This plate seals the right end of a battery module and backs its lifting handle. Sizes in mm: across from the centre line, up from the unit below, out from the end of the module's aluminium tube.

- Tube: 297 wide, 2 to 233 high, corner radius 5, inside 290 x 224. Tapped M5 holes at ±139.5 (11, 117.5, 224 high) and ±75 (11, 224). A 3 mm sponge gasket between is to end at 2. Two ribs, 4 wide, end flush with the tube at ±75, 206 to 221 high.
- Handle: its foot lies on the plate from 202 to 230 high, on the upper ±75 screws. A whole module, 373 N, may pull it outward at 270.5 high. The handle of the unit below rises to 46 high within ±65, 0.5 clear of the plate's outer face.
- Cover: four M4 screws at ±128, 22.5 and 212.5 high; its seats lie 12 out. Its rim, 296 x 230 inside, passes round the plate.

Pressure inside reaches 10 kPa. The plate must be earthed to the tube. Outdoors, IP55. Yearly need: 250,000, five a tower.

At 250,000 a year a flat plate belongs in a press tool, which pierces, forms and blanks it station by station. I use 1.5 mm galvanised DX51D, 295 x 229 mm, so its edge stays 1 mm inside the tube's and 0.5 mm inside the cover's rim.

- **Collars.** Round each M5 hole a drawn collar stands 2 mm toward the tube. It stops the gasket at 2 mm and earths the plate, metal on metal. The tube is painted, so its ends must be masked, or sawn after painting.
- **Dimples.** The handle's pull acts 46.5 mm above its screws, and the foot pushes back 15 mm below them: 373 x 46.5 / 15 = 1,156 N, or 578 N a side. Two dimples, 2 mm deep at ±75 and 209 high, pass this to the tube's ribs. Without them the sheet would give way inward.
- **Beads.** At 10 kPa the plate takes 0.010 x 290 x 224 = 650 N. Two beads, 180 x 8 mm and 2 mm high, stiffen its free middle.
- **Cover.** Four 7.2 mm holes take clinched blind M4 standoffs, 10 mm long, which reach the cover's seats. Open ones would leak past the cover's screws.

The part in build123d (millimetres):

```python
"""Service plate. X runs across and Y up, as in the brief; z = 0 is the plate's inner face, 2 out from the tube's end."""

from build123d import *

PITCH = 233
GAP = 2  # the dark seam between two units
CLEAR = {3: 3.4, 4: 4.5, 5: 5.5, 6: 6.6, 8: 9, 10: 11}  # clearance holes
STANDOFF_HOLE = {3: 4.2, 4: 7.2}
SHELL_D = 297
SHELL_R = 5
PORT_IN = 9
PORT_Y = 75
HEEL_DROP = 24
HEEL_D = 6
COVER_SCREW_IN = 20.5
SPONGE_SET = 2
PLATE_T = 1.5
PLATE_IN = 1
GASKET_STOP = CLEAR[5] + PLATE_T  # a collar round each screw sets the gasket's squeeze and earths the plate to the tube
BEAD, BEAD_H, BEADS = (180, 8, 3), 2, [(0, 85), (0, 130)]  # they stiffen a module's plates
ORIGIN = [(0, 0)]


def pair(x, y=0):
    return [(-x, y), (x, y)]


def corners(x, y):
    return pair(x, -y) + pair(x, y)


def about(centres, points):
    return [(cx + x, cy + y) for cx, cy in centres for x, y in points]


def screw_ports(height):
    """Ports in the corners, the floor and the roof of a shell, and half way up a module's walls."""
    side, low, high = SHELL_D / 2 - PORT_IN, GAP + PORT_IN, height - PORT_IN
    walls = pair(side, low) + pair(side, high) + (pair(side, (low + high) / 2) if height == PITCH else [])
    return walls + pair(PORT_Y, low) + pair(PORT_Y, high)


def cover_screws(height):
    return about([(0, (height + GAP) / 2)], corners(SHELL_D / 2 - COVER_SCREW_IN, (height - GAP) / 2 - COVER_SCREW_IN))


HEELS = pair(PORT_Y, PITCH - HEEL_DROP)


def disc(d):
    with BuildSketch() as sketch:
        Circle(d / 2)
    return sketch.sketch


def oblong(w, h, r=0, grow=0):
    with BuildSketch() as sketch:
        if r:
            RectangleRounded(w + 2 * grow, h + 2 * grow, r + grow)
        else:
            Rectangle(w + 2 * grow, h + 2 * grow)
    return sketch.sketch


def pad(sketch, z0, z1, at=ORIGIN, draft=0, on=Plane.XY, mode=Mode.ADD):
    """Extrudes the sketch from z0 to z1 over a plane, at each place; with draft it narrows toward z1."""
    solid = extrude(sketch, abs(z1 - z0), dir=(0, 0, 1), taper=draft, mode=Mode.PRIVATE)
    if z1 < z0:
        solid = mirror(solid, Plane.XY, mode=Mode.PRIVATE)
    with Locations(*[on.location * Pos(x, y, z0) for x, y in at]):
        add(solid, mode=mode)


def pocket(sketch, z0, z1, at=ORIGIN, draft=0, on=Plane.XY):
    pad(sketch, z0, z1, at, draft, on, Mode.SUBTRACT)


def sealing_plate(height, *cuts):
    with BuildPart() as plate:
        pad(oblong(SHELL_D, height - GAP, SHELL_R, -PLATE_IN), 0, PLATE_T, [(0, (height + GAP) / 2)])
        pad(disc(GASKET_STOP), -SPONGE_SET, 0, screw_ports(height))
        pocket(disc(CLEAR[5]), -SPONGE_SET, PLATE_T, screw_ports(height))
        if height == PITCH:
            pad(oblong(*BEAD, BEAD_H), PLATE_T, PLATE_T + BEAD_H, BEADS, 45)
            pocket(oblong(*BEAD, BEAD_H), 0, BEAD_H, BEADS, 45)
            pad(disc(HEEL_D + 2 * SPONGE_SET), 0, -SPONGE_SET, HEELS, 45)
            pocket(disc(HEEL_D + 2 * SPONGE_SET), PLATE_T, PLATE_T - SPONGE_SET, HEELS, 45)
        pocket(disc(STANDOFF_HOLE[4]), 0, PLATE_T, cover_screws(height))
        for cut, at in cuts:
            pocket(cut, 0, PLATE_T, at)
    return plate.part


result = sealing_plate(PITCH)
```
